A drone's motor stands on a plate that also closes the open top of the speed controller's box beneath it. From the middle of the box's inboard edge, the box is 120 mm long and 56 mm wide with M3 threads at x = 5 and 115, y = ±23; the motor's axis is at x = 58, its base is 60 mm across with four M4 threads on a 35 mm circle at 45 degrees, a 5.7 mm screw head turns 0.5 mm below the base at the axis, and three 4 mm leads come down 24.5 mm inboard of it. The controller is potted, and the box's floor has three vents of 30 by 5 mm, at x = 84, 94 and 104. Peak thrust is 126 N upward with 3.3 N m of torque, outdoors in spray, and 1,200 are needed a year.

Thrust enters at the middle and leaves at screws 110 mm apart, so the plate is a short beam. Taken as a central load, the moment is 126 × 110 / 4 = 3.5 N m. At the axis 54 mm of width remains beside the centre hole. With 4 mm thickness that gives 24 MPa, and the motor's base stiffens it further. Phenolic laminate bears this, costs little and won't short a chafed lead.

The outline follows the box, but the motor's base is wider than 56 mm. A 68 mm round bulge supports all of it, blended in with 20 mm radii. A 14 mm centre hole clears the turning screw head. A 15 by 7 mm slot passes the leads side by side, with a second one opposite. A 20 mm hole at x = 102 lets the propeller's downwash into the box, and the air leaves by the floor's vents with any spray that it brings.

Everything is cut straight through, so a router makes the plate from sheet in one clamping.

The model, in CadQuery:

```python
"""Motor plate."""

import math
import cadquery as cq

CLEAR = {3: 3.4, 4: 4.5, 5: 5.5}  # clearance holes
MOTOR_R = 650
BOX_X, BOX_L, BOX_W, BOX_CORNER = 592, 120, 56, 4
BOX_SCREWS = [(x, y) for x in (5, BOX_L - 5) for y in (-23, 23)]
PLATE_T, PLATE_BULGE, PLATE_HOLE_X, PLATE_HOLE_D, PLATE_CENTRE_D = 4, 68, 102, 20, 14
MOTOR_X = MOTOR_R - BOX_X
MOTOR_PCD = 35
BASE_SLOT, BASE_SLOT_R = (15, 7), 24.5


def polar(radius, angle):
    return radius * math.cos(math.radians(angle)), radius * math.sin(math.radians(angle))


MOTOR_SCREWS = [polar(MOTOR_PCD / 2, 45 + 90 * k) for k in range(4)]


bulge = cq.Workplane("XY").center(MOTOR_X, 0).circle(PLATE_BULGE / 2).extrude(PLATE_T)

plate = (
    cq.Workplane("XY")
    .box(BOX_L, BOX_W, PLATE_T, centered=(False, True, False))
    .edges("|Z")
    .fillet(BOX_CORNER)
    .union(bulge)
    .edges("|Z")
    .filter(lambda e: abs(e.Center().x - MOTOR_X) < PLATE_BULGE / 2 - 1)
    .fillet(20)
)

plate = (
    plate.faces(">Z")
    .workplane(origin=(0, 0, PLATE_T))
    .pushPoints(BOX_SCREWS)
    .hole(CLEAR[3])
    .pushPoints([(PLATE_HOLE_X, 0)])
    .hole(PLATE_HOLE_D)
    .pushPoints([(MOTOR_X, 0)])
    .hole(PLATE_CENTRE_D)
    .pushPoints([(MOTOR_X + x, y) for x, y in MOTOR_SCREWS])
    .hole(CLEAR[4])
    .pushPoints([(MOTOR_X - BASE_SLOT_R, 0), (MOTOR_X + BASE_SLOT_R, 0)])
    .slot2D(*BASE_SLOT, angle=90)
    .cutThruAll()
)

result = plate
```
